- Presses a 5-inch LCD module forward against its frame, so that it can't rattle when the instrument is knocked. One pad works near each end of the panel.
- Panel: flat back, 120.7 x 75.8, weighing 62 g.
- Behind each end stand three upright plastic ribs at 8 mm pitch. Their crests are 1.3 wide and 65.8 long, and lie 0.7 from the panel's back.
- Beside the ribs, a steel hinge arm runs parallel to them, its near face 2.5 from the centre of the first rib. Along the pad, its front edge lies 1 or more behind the panel's back.
- The pad goes onto the panel before the case is shut, and has to stay there by itself.
- Used from -10 to 50 °C.
- 3,000 a year.

A gap of 0.7 between moulded ribs and a glass panel will vary from set to set, so the pad must be soft and thicker than the gap. Foam 1 mm thick is squeezed by 0.3, or 30%. While the foam is new, the gap could open by those 0.3 before the panel came loose. Foam that is kept squeezed for years, at up to 50 °C, stays partly flat: if it lost a third of the squeeze, 0.2 would be left. So it must be a kind with a low compression set, such as microcellular polyurethane.

One pad covers all three ribs. They span 2 x 8 + 1.3 = 17.3, and the pad is 20 wide, which leaves 1.35 over at each side for careless placing. Placed true, it also stays 0.5 clear of the hinge arm. If it strays further that way it laps over the arm, which does no harm: the arm lies at least 1 behind the panel, so foam 1 mm thick just touches it and isn't squeezed. Its length of 60 lies within the 65.8 of the crests, so the whole length is backed.

The foam is self-adhesive and sticks to the panel, which then carries it into the case. A plain rectangle is cut from sheet with a steel-rule die, a cheap tool for 3,000 pieces.

CAD program (CadQuery, mm):

```python
"""LCD pad."""

import cadquery as cq

LCD_PAD = (20.0, 60.0, 1.0)


def make_lcd_pad():
    length, width, thickness = LCD_PAD
    return cq.Workplane("XY").box(length, width, thickness, centered=(True, True, False))


result = make_lcd_pad()
```
